A closing magnet shuts the main contact arm of a breaker pole, and its coil may be live only for a moment. This spring contact feeds the coil while the arm stands open, and must cut it off by itself.

- The arm opens by 18 degrees and passes dead centre at 13. Contact must last until it is past that point on its way shut, and end by 10 degrees.
- Mounting: a plastic rib 2.1 mm thick at the hold-down, 2.24 mm at the support, and 3.2 mm long, between a support and a hold-down 6.9 mm apart. No tools or screws.
- Contact tip, 4 x 4 x 1 mm, on the side facing the arm: its middle is 19 mm from the rib's lower end, and its face about 1 mm short of the rib's face on the arm's side.
- The open arm pushes the tip back by 2.4 mm. With the pole switched off, a plastic head pushes it back by 4.8 mm.
- Current: 1.8 A for about 20 ms, at 230 V. A thin lead is soldered to the foot.
- 300,000 a year.

The leaf is both spring and conductor, so I stamp it from phosphor bronze, 0.2 mm thick and 6.8 mm wide.

It stands relaxed while the arm is shut. With the tip in its place, the opening arm meets it at about 11 degrees and bends the leaf back. On the way shut the leaf follows to the same 11 degrees, 2 past dead centre, and then lets go. The arm's own spring finishes the stroke, and the coil is dead.

The thickness follows from the largest push. With 4.8 mm at about 17.6 mm from the root, the stress is 3 x 110,000 x 0.2 x 4.8 / (2 x 17.6²), about 510 MPa, which asks for spring-hard strip. At 0.3 mm it would be about 770 MPa, too much for this bronze.

The foot is folded into a U. It pinches the 2.1 to 2.24 mm rib and needs no rivet. Parallel legs, 2.0 mm apart, would put the tip out of place. The rib would spread each leg by 0.05 mm at the hold-down and 0.12 mm at the support, 0.085 mm on average, only 0.8 mm above the fold's floor, so the leaf would tilt and its tip move back by 19 x 0.085 / 0.8, about 2.0 mm. The closing arm would then lose it at about 17 degrees, before dead centre. So I toe the legs in by about 4.5 degrees each, from 2.25 mm apart at the rib's lower end, which clears its thick edge, to 1.75 mm at its upper end. The rib, 2.17 mm thick on average, spreads their upper ends by (2.17 - 1.75) / 2 = 0.21 mm each. Fold and leg bend there as if hinged 3.0 mm below, so each leg turns back by 0.21 / 3.0 rad, about 4 degrees, and lies within about half a degree of the rib. That leaves the tip within 0.1 mm of its place. The model below shows the leaf free, before the rib spreads it. The gripper opens the legs to set the leaf on. The tip is spot-welded on, which keeps the temper, and the leaf is silver-plated afterwards.

CAD program (CadQuery, mm):

```python
"""Closing leaf.

It is drawn free, with its legs toed in; the rib spreads them.
x = 0 is the middle of the long leg's thickness at the rib's middle, and the arm is on the +x side.
y = 0 is the middle of the fold's floor, 0.8 mm below the rib's lower end.
z runs across the pole; the support is at 11.
"""

import cadquery as cq

TIP = 4
LEAF_WIDE = 2.2
LEAF_GRIP = 4
LEAF_REACH = 19.8
LEAF_TOE = 0.25 / 3.2  # each leg's lean, about 4.5 degrees: from 2.25 apart to 1.75 along the rib
RIB_MIDDLE = 2.4
CLOSING_LEAF = dict(wide=LEAF_WIDE, grip=LEAF_GRIP, reach=LEAF_REACH + TIP / 2, thick=0.2, radius=0.6, toe=LEAF_TOE, level=RIB_MIDDLE, z=(11, 17.8))


def strip(wide, grip, reach, thick, radius, toe, level, z):
    """The legs are this wide apart at this level, and lean toward each other."""
    half = thick / 2
    bend = radius + half
    slant = (1 + toe**2) ** 0.5
    side = half * slant  # half a leg's thickness, measured along x
    floor = toe * (bend - level) + bend * slant  # where the fold's flat floor begins
    long_end = toe * (reach - level)
    short_end = wide - toe * (grip - level)
    # where the bend's outer and inner faces run into the long leg
    (outer_x, outer_y), (inner_x, inner_y) = [(floor - r / slant, bend + r * toe / slant) for r in (radius + thick, radius)]
    return (
        cq.Workplane("XY", origin=(0, 0, z[0]))
        # outer side
        .moveTo(long_end - side, reach)
        .lineTo(outer_x, outer_y)
        .tangentArcPoint((floor, -half), relative=False)
        .lineTo(wide - floor, -half)
        .tangentArcPoint((wide - outer_x, outer_y), relative=False)
        .lineTo(short_end + side, grip)
        # inner side
        .lineTo(short_end - side, grip)
        .lineTo(wide - inner_x, inner_y)
        .tangentArcPoint((wide - floor, half), relative=False)
        .lineTo(floor, half)
        .tangentArcPoint((inner_x, inner_y), relative=False)
        .lineTo(long_end + side, reach)
        .close()
        .extrude(z[1] - z[0])
    )


sizes = CLOSING_LEAF

result = strip(**sizes)
```
